Inside a motor cage, two parallel bars 15 mm thick, 80 mm apart between centres, each have an M4 thread in the top edge, midway through the thickness. This part stands on them and holds a 30 mm motor (13 mm pilot, three M2.5 screws on a 19 mm circle) crosswise, with its axis 19 mm above the bars' tops, 8 mm from midway toward the rear bar, and its face 7 mm to the left of the threads. The motor lies to the right of its face, and pulls a rope parallel to the line between the bars with up to 26 N. The yearly need is four.

A level foot and an upright face at right angles: that is a piece of angle. Unequal aluminium angle, 25.4 × 31.75 mm with a 3.2 mm wall, is sawn to 95 mm, which just covers both bars, and then drilled. Four a year would not repay a folded or milled part.

The motor lies above the foot. Its axis is 19 mm up and its radius 15 mm, so 0.8 mm remains over the 3.2 mm foot. The taller leg faces the motor and ends 12.75 mm above the axis, enough to enclose the 9.5 mm screw radius.

The foot's two 4.5 mm holes lie 80 mm apart, 10.2 mm from the upright's outer face. The motor covers only the 30 mm between them, so both screws stay free for a key. The 26 N rope pull runs along the upright, its stiff direction.

CAD program (CadQuery, mm):

```python
"""Slide motor bracket, drawn standing on its front end: x runs right from the upright's outer face, y up from the bars' tops, and z from the front end toward the rear bar."""

import math
import cadquery as cq

ANGLE_LEG, SECTION_WALL = 25.4, 3.2
CLEAR = {2: 2.4, 2.5: 2.9, 3: 3.4, 4: 4.5, 5: 5.5, 6: 6.6}  # clearance holes by thread
MID = {"can": (30, 68), "pilot": (13, 1.5), "shaft": (4, 17), "screws": (2.5, 19, 3), "encoder": (26, 12), "gap": 5.5}
BAR_Y = 40
BAR_HEIGHT = 36
BAR_THICK = 15
SLIDE_MOTOR, BRACKET_HEIGHT, BRACKET_SCREW_X = (-29, -8, 37), 31.75, -22


def polar(radius, angle, centre=(0, 0)):
    return centre[0] + radius * math.cos(math.radians(angle)), centre[1] + radius * math.sin(math.radians(angle))


def circle_of(diameter, count, start=0, centre=(0, 0)):
    return [polar(diameter / 2, start + 360 * k / count, centre) for k in range(count)]


def angle_section(width, height):
    return cq.Workplane("XY").polyline([
        (0, 0),
        (width, 0),
        (width, SECTION_WALL),
        (SECTION_WALL, SECTION_WALL),
        (SECTION_WALL, height),
        (0, height),
    ]).close()


BRACKET_LENGTH = 2 * BAR_Y + BAR_THICK
BRACKET_X = SLIDE_MOTOR[0] - SECTION_WALL

centre = (SLIDE_MOTOR[2] - BAR_HEIGHT / 2, BRACKET_LENGTH / 2 - SLIDE_MOTOR[1])
thread, circle, count = MID["screws"]

bracket = angle_section(ANGLE_LEG, BRACKET_HEIGHT).extrude(BRACKET_LENGTH)

motor_holes = (
    cq.Workplane("YZ")
    .pushPoints([centre]).circle(MID["pilot"][0] / 2)
    .pushPoints(circle_of(circle, count, 180, centre)).circle(CLEAR[thread] / 2)
    .extrude(SECTION_WALL)
)
bar_holes = (
    cq.Workplane("XZ")
    .pushPoints([(BRACKET_SCREW_X - BRACKET_X, BRACKET_LENGTH / 2 + side * BAR_Y) for side in (-1, 1)])
    .circle(CLEAR[4] / 2)
    .extrude(-SECTION_WALL)
)

result = bracket.cut(motor_holes).cut(bar_holes)
```
